Left shin of a dancing robot, 100 a year. Datum: knee axis along x, x outward, y rearward, z up. The ankle axis is parallel, at z −65.

The thigh, 38.4 mm wide with a 14 mm round end, folds back 0 to 110° between the shin's sides. At both axes a servo horn faces inward: 18 mm across, flats 16 apart, outer face at x −20.6, four M2 holes on a 13 mm circle, 1.2 N m at stall. Opposite is a 9 mm bush with a 12 mm flange at x 23 to 24.1. The horns are already fitted, and enter from above at the knee and from below at the ankle.

A calf cover closes the back from y 4, z −19 to y 28, z −43, with 2 mm screws at x ±16.3, z −34.5. Snap caps, 27.5 mm across, 7 high, with a 24 mm bead bore, cover both sides of each joint. The other leg's room begins at the robot's middle, x −30.5.

The shin is a double fork, open at the back for the folding thigh. Sintered PA12 makes cheeks, horn slots and cap fingers in one piece.

The cheeks stand at x ±19.7, 0.5 mm beside the thigh, and reach ±24.8. They are hollowed from within to a 1.4 mm skin, but stay solid round the bushes. A front plate and a shelf below the knee tie them together.

Each horn slides into a slot 0.9 mm deep that holds it by its flats. Four countersunk screws through 2 mm of plastic carry 1,200 / (4 x 6.5) = 46 N each.

The inner caps decide the inner side. On the cheek's face they would reach x −31.8, into the other leg. I sink them to x −22.6, so they end at −29.6, and cut a way in from behind for a blade to lift them. Every cap sits on a ring with three sprung fingers, whose barbs overlap its bead by 0.4 mm.

The part in CadQuery (millimetres):

```python
"""Shin left."""

import math
import cadquery as cq

LEG_LINK = 65
FIT, SNUG = 0.2, 0.1                     # play beside a servo, and on the faces that are screwed
GRIP = 2                                 # plastic under a screw's head
HORN_D = 18
HORN_FLATS = 16
HORN_Z = 20.6
HORN_PCD = 13
HORN_HOLES = [(HORN_PCD / 2 * math.cos(math.radians(a)), HORN_PCD / 2 * math.sin(math.radians(a))) for a in range(45, 360, 90)]
BUSH_D = 9
BUSH_PLAY = 0.3
FLANGE_D = 12
CHEEK_IN = 19.7
SEAT_Z = HORN_Z + GRIP
INNER = CHEEK_IN - 0.5                   # half width of a link that swings in a fork
CLEAR = 2.4
PILOT = 1.6
SINK_D = 4.5
LEAD_IN = 0.4
LEG_CAP_D = 27.5
CAP_WALL = 1.3
BARB = 0.45
BEAD_H = 1.1
RETURN = 30
RING_T, RING_H, FINGER_L, BARB_L, SLIT = 1.5, 3.1, 10, 2, 0.6   # a finger bends 0.4 with 2 N, at 1.1% strain
WALL = 1.4
SHIN_W, SHIN_R, SHIN_FRONT, SHIN_PLATE = 24.8, 15, -18.5, (-52, 16)
CALF_Y, CALF_TOP, CALF_Z, CALF_SCREWS = 28, (4, -19), (-43, -28), [(-16.3, -34.5), (16.3, -34.5)]
BOTH = (1, -1)
FAR = 120


def pm(size):
    return (-size, size)


def block(x, y, z):
    size = [abs(b - a) for a, b in (x, y, z)]
    return cq.Workplane("XY").box(*size).translate((sum(x) / 2, sum(y) / 2, sum(z) / 2))


def outline(workplane, corners):
    """A closed wire through corners (u, v) or (u, v, radius)."""
    points, turns = [cq.Vector(c[0], c[1]) for c in corners], []
    for i, (p, corner) in enumerate(zip(points, corners)):
        if len(corner) == 2:
            turns.append([p])
            continue
        a, b = (points[i - 1] - p).normalized(), (points[(i + 1) % len(points)] - p).normalized()
        half, r = math.acos(a.dot(b)) / 2, corner[2]
        turns.append([p + a * (r / math.tan(half)), p + (a + b).normalized() * (r / math.sin(half) - r), p + b * (r / math.tan(half))])
    last = turns[-1][-1]
    wire = workplane.moveTo(last.x, last.y)
    for turn in turns:
        if (turn[0] - last).Length > 1e-6:
            wire = wire.lineTo(turn[0].x, turn[0].y)
        if len(turn) == 3:
            wire = wire.threePointArc((turn[1].x, turn[1].y), (turn[2].x, turn[2].y))
        last = turn[-1]
    return wire.close()


def oblong(u, v, r):
    return [(u[0], v[0], r), (u[1], v[0], r), (u[1], v[1], r), (u[0], v[1], r)]


def slab(axis, corners, span):
    """An outline extruded over a span of "x" (drawn in y, z), "y" (in x, z) or "z" (in x, y)."""
    plane = {"x": "YZ", "y": "XZ", "z": "XY"}[axis]
    start = -max(span) if axis == "y" else min(span)
    return outline(cq.Workplane(plane).workplane(offset=start), corners).extrude(abs(span[1] - span[0]))


def turned(points, degrees=360, start=0):
    """An outline (radius, z) revolved about z."""
    ring = cq.Workplane("XZ").polyline(points).close().revolve(degrees, (0, 0, 0), (0, 1, 0))
    return ring.rotate((0, 0, 0), (0, 0, 1), start)


def horn_seat(body, place):
    """The pocket that clocks a horn by its flats. In a fork it is a slot, open toward x.
    Four countersunk screws carry the torque without play: 46 N each at stall, 13 MPa on their cones."""
    half, r = HORN_FLATS / 2 + SNUG, HORN_D / 2 + SNUG
    back = -math.sqrt(r**2 - half**2)
    pocket = (
        cq.Workplane(place)
        .workplane(offset=CHEEK_IN - 0.1)
        .moveTo(back, -half)
        .lineTo(11, -half)
        .lineTo(19, -half - 2)
        .lineTo(19, half + 2)
        .lineTo(11, half)
        .lineTo(back, half)
        .threePointArc((-r, 0), (back, -half))
        .close()
        .extrude(HORN_Z - CHEEK_IN + 0.1)
    )
    return (
        body.cut(pocket)
        .copyWorkplane(cq.Workplane(place).workplane(offset=SEAT_Z))
        .pushPoints(HORN_HOLES)
        .cskHole(CLEAR, SINK_D, 90, depth=GRIP + 0.3)
    )


def fork_seats(body, z, opens):
    """Horn slot in one cheek, bore for the idler bush in the other."""
    body = horn_seat(body, cq.Plane((0, 0, z), (0, 0, opens), (-1, 0, 0)))
    seat = cq.Workplane("YZ", origin=(SEAT_Z, 0, z))
    bore = BUSH_D + BUSH_PLAY
    return (
        body.cut(seat.circle((FLANGE_D + 1) / 2).extrude(4))
        .copyWorkplane(cq.Workplane("YZ", origin=(SEAT_Z, 0, z)))
        .pushPoints([(0, 0)])
        .cskHole(bore, bore + 2 * LEAD_IN, 90, depth=SEAT_Z - INNER)
    )


def snap_ring(cap_d, fingers=3, root=0.5):
    """The ring that centres a cap of that diameter. Its fingers run along it, cut free below and at their tips."""
    crest = cap_d / 2 - CAP_WALL - BARB
    r, tip, ramp = crest - 0.25, crest + BARB - 0.05, 1 / math.tan(math.radians(RETURN))
    arc, seat = math.degrees(1 / r), BEAD_H + 0.05
    ring = turned([(r - RING_T, -root), (r, -root), (r, RING_H - 0.3), (r - 0.3, RING_H), (r - RING_T, RING_H)])
    for start in range(30, 390, 360 // fingers):
        below = turned([(r - 2, 0), (r + 1, 0), (r + 1, SLIT), (r - 2, SLIT)], FINGER_L * arc, start)
        end = turned([(r - 2, 0), (r + 1, 0), (r + 1, RING_H + 1), (r - 2, RING_H + 1)], SLIT * arc, start + FINGER_L * arc)
        barb = turned(
            [(r - 0.5, seat - 0.25 * ramp), (r, seat - 0.25 * ramp), (tip, seat + (tip - crest) * ramp), (tip, 2.1), (crest - 0.1, RING_H), (r - 0.5, RING_H)],
            BARB_L * arc,
            start + (FINGER_L - BARB_L) * arc,
        )
        ring = ring.cut(below).cut(end).union(barb)
    return ring.val()


def make_shin_left():
    """A double fork, from the knee axis."""
    r, front, (low, high), (calf_low, calf_high) = SHIN_R, SHIN_FRONT, SHIN_PLATE, CALF_Z
    shin = (
        slab("x", [(front, high), (-10, high + 2.3, 4), (r, r - 1, r - 1), (r + 1, -14, 12), (CALF_Y, calf_high, 5), (CALF_Y, calf_low - 2, 6), (r, -58, 8),
                   (r, -LEG_LINK - r, r), (-r, -LEG_LINK - r, r), (-r, -60), (front, low)], pm(SHIN_W))
        .intersect(slab("z", [(-SHIN_W, front, 5), (SHIN_W, front, 5), (SHIN_W, 40), (-SHIN_W, 40)], pm(FAR)))
        .cut(slab("z", [(-CHEEK_IN, front + WALL, 1.5), (CHEEK_IN, front + WALL, 1.5), (CHEEK_IN, 40), (-CHEEK_IN, 40)], pm(FAR)))
        .cut(block(pm(CHEEK_IN), pm(30), (high, 30)))
        .cut(block(pm(CHEEK_IN), pm(30), (-FAR, low)))
    )
    for s in BOTH:   # the cheeks rise to a ridge above the plate
        shin = shin.cut(slab("y", [(s * x, high + z) for x, z in ((CHEEK_IN, 0), (CHEEK_IN + 2, 3), (SHIN_W - 2, 3), (SHIN_W, -1), (SHIN_W + 1, 5), (CHEEK_IN, 5))], pm(30)))

    # the cheeks are hollowed from within
    bosses = cq.Workplane("YZ").pushPoints([(0, 0), (0, -LEG_LINK)]).circle((FLANGE_D + 4) / 2).extrude(SHIN_W)
    hollow = (
        slab("x", [(-15, -17), (14, -17), (CALF_Y - 2, calf_high - 1, 3), (CALF_Y - 2, calf_low - 1, 3), (20, -49), (-15, -49)], pm(SHIN_W - WALL))
        .union(slab("x", oblong(pm(r - 1.8), (1.8 - r - LEG_LINK, r - 1.8), r - 1.8), (0, SHIN_W - WALL)))
        .cut(bosses)
    )
    shin = (
        shin.cut(hollow)
        .union(block(pm(SHIN_W - 1), (front + 3, CALF_TOP[0] - FIT), (CALF_TOP[1] - 1.6, CALF_TOP[1])))
        .union(block(pm(CHEEK_IN), (front + 1, front + 3), (CALF_TOP[1] - 1.6, CALF_TOP[1])))
    )
    for x, z in CALF_SCREWS:
        shin = shin.union(block((x * 0.83, math.copysign(SHIN_W - 1, x)), (19, CALF_Y - GRIP), (z - 2.5, z + 2.5)))
    shin = (
        shin.copyWorkplane(cq.Workplane("ZX", origin=(0, CALF_Y - GRIP, 0)))
        .pushPoints([(z, x) for x, z in CALF_SCREWS])
        .cskHole(PILOT, PILOT + 0.6, 90, depth=7)
    )

    ring = snap_ring(LEG_CAP_D)
    for z, opens in ((0, 1), (-LEG_LINK, -1)):
        # the inner caps are sunk, to pass the other leg
        shin = shin.cut(cq.Workplane("YZ", origin=(-SEAT_Z, 0, z)).circle((LEG_CAP_D + 0.5) / 2).extrude(-4))
        shin = shin.cut(block((-SHIN_W, -SEAT_Z), (0, 20), (z - 2.5, z + 2.5)))   # lets a blade reach the cap's notch from behind
        shin = fork_seats(shin, z, opens)
        shin = shin.union(ring.moved(cq.Location(cq.Plane((-SEAT_Z, 0, z), (0, 0, -1), (-1, 0, 0)))))
        shin = shin.union(ring.moved(cq.Location(cq.Plane((SHIN_W, 0, z), (0, 0, 1), (1, 0, 0)))))
    return shin


result = make_shin_left()
```
